- Joins the wrist strap of an orthosis to a ring on its bridge. The wearer fastens and unfastens it with one hand, often without looking.
- Datum: middle of the sewn sleeve at the strap's end; x to the elbow, y to the little-finger side, z up.
- Sleeve: along x, 25 mm wide, with room for 2.5 mm inside.
- Ring: 2.6 mm thick, its legs 3.8 mm apart in the clear. The leg to catch is at (−9.7, −8.0, 24) and leans 14° from z toward y.
- Bridge: its rounded edge lies between sleeve and ring, and passes about (−11, −3, 21). The hook goes over it.
- The strap pulls with 30 N while worn.
- It lies near the skin and clothes, in sweat. 2,000 are needed a year.

An open hook needs no second hand, and the strap's own pull keeps it in. Bent wire gives hook and strap eye in one piece.

I take 1.8 mm spring wire, which fits the sleeve's 2.5 mm. A straight run of 25 mm carries the strap at its full width. From there the wire rises to an apex 8.5 mm up, and its end lies along the shank for about 5 mm, where a ferrule can be crimped over both.

The curl turns through 165° at 2.7 mm radius to the wire's middle. Inside, 1.8 mm of radius clears the leg's 1.3 mm. It is turned out of the eye's plane, so it meets the leaning leg while the eye lies flat with the strap.

The wire is weakest where it bends over the bridge's edge. If the edge gives it no support, the pull runs straight from sleeve to leg and passes about 7 mm beside this bend: 30 x 7 / 0.57 mm³ is about 370 MPa. So tight a bend adds a third on its inside, which makes 490, plus 12 in tension. Stainless 301 springs back from far more, and stands sweat.

Cut square, the tip would have an edge that can scratch skin and snag clothes. It needs a radius of at least 0.5 mm, so I round it by 0.6 all round. The last 1 mm of the wire is straight and has room for this, and the hook keeps its reach round the leg.

The part in build123d (millimetres):

```python
"""Strap hook, drawn where it sits on the orthosis: the brief's datum is at (-17.5, 79.5, 54.5) here, and the axes point the same ways."""

import math
from functools import cache
from build123d import *

def sin(angle):
    return math.sin(math.radians(angle))


def cos(angle):
    return math.cos(math.radians(angle))


def polar(radius, angle):
    return Vector(radius * cos(angle), radius * sin(angle))


def frame(origin, yaw=0, pitch=0, roll=0):
    return Pos(origin) * Rot(Z=yaw) * Rot(Y=-pitch) * Rot(X=roll)


def at(place, *point):
    return (place * Pos(*point)).position


RING = frame((-26.5, 68.5, 79.3), 14, 0, -14)
RING_D = 6.4
RING_WIRE = 2.6
STRAP_W = 25
STRAP_T = 1.2
STRAP_END_X = -17.5
LOOP = Vector(79.5, 54.5)
LOOP_R = 1.85
HOOK_WIRE, HOOK_R, HOOK_CURL, HOOK_TIP, HOOK_EYE = 1.8, 2.7, 165, 1, 8.5
HOOK_PITCH = HOOK_WIRE + 0.05
TIP_ROUND = 0.6  # the free tip meets skin and clothes
FERRULE_FROM = 2.2
FERRULE_L = 5
HOOK_HEADING, HOOK_SHANK = 42, 7.5  # from the ring over the edge of the bridge
RING_LEGS = [RING * Pos(0, k * RING_D / 2, 0) for k in (-1, 1)]


@cache
def hook_path():
    """The corners of the hook's wire: its end, which lies along the shank, an eye for the strap, the shank, and an open curl whose tip enters the ring from the hand's side."""
    bar = Vector(STRAP_END_X, LOOP.X, LOOP.Y + LOOP_R - (STRAP_T + HOOK_WIRE) / 2)
    curl = RING_LEGS[1] * Rot(Z=HOOK_HEADING) * Pos(HOOK_R - (RING_WIRE + HOOK_WIRE) / 2, 0, 0.45)
    shoulder, corner = at(curl, HOOK_SHANK, HOOK_R), Vector(-HOOK_R * math.tan(math.radians(HOOK_CURL / 2)), HOOK_R)
    share = HOOK_EYE / math.hypot(shoulder.Y - bar.Y, shoulder.Z - bar.Z)
    apex, along = bar + (shoulder - bar) * share, (shoulder - bar).normalized()
    beside = apex + (Vector(1, 0, 0) - along * along.X).normalized() * HOOK_PITCH
    ends = []
    for side, top in ((1, beside), (-1, apex)):
        run, rise = STRAP_W / 2 - side * (top.X - bar.X), math.hypot(top.Y - bar.Y, top.Z - bar.Z) - HOOK_R
        slope = math.atan2(rise, run) - math.asin(HOOK_R / math.hypot(rise, run))
        ends.append(bar + Vector(side * (STRAP_W / 2 + HOOK_R / math.tan(slope / 2)), 0, 0))
    return [beside + along * (FERRULE_FROM + FERRULE_L), beside, *ends, apex, shoulder, at(curl, *corner), at(curl, *(corner + polar(HOOK_TIP - corner.X, HOOK_CURL - 180)))]


corners = hook_path()
with BuildPart() as hook:
    with BuildLine() as path:
        end = corners[0]
        for a, b, c in zip(corners, corners[1:], corners[2:]):
            inward, onward = (b - a).normalized(), (c - b).normalized()
            setback = HOOK_R * math.tan(math.radians(inward.get_angle(onward) / 2))
            straight = Line(end, b - inward * setback)
            end = TangentArc(straight @ 1, b + onward * setback, tangent=inward) @ 1
        Line(end, corners[-1])
    with BuildSketch(Plane(corners[0], z_dir=corners[1] - corners[0])):
        Circle(HOOK_WIRE / 2)
    sweep(path=path.line)
    fillet(hook.faces().sort_by_distance(corners[-1])[0].edges(), TIP_ROUND)

result = hook.part
```
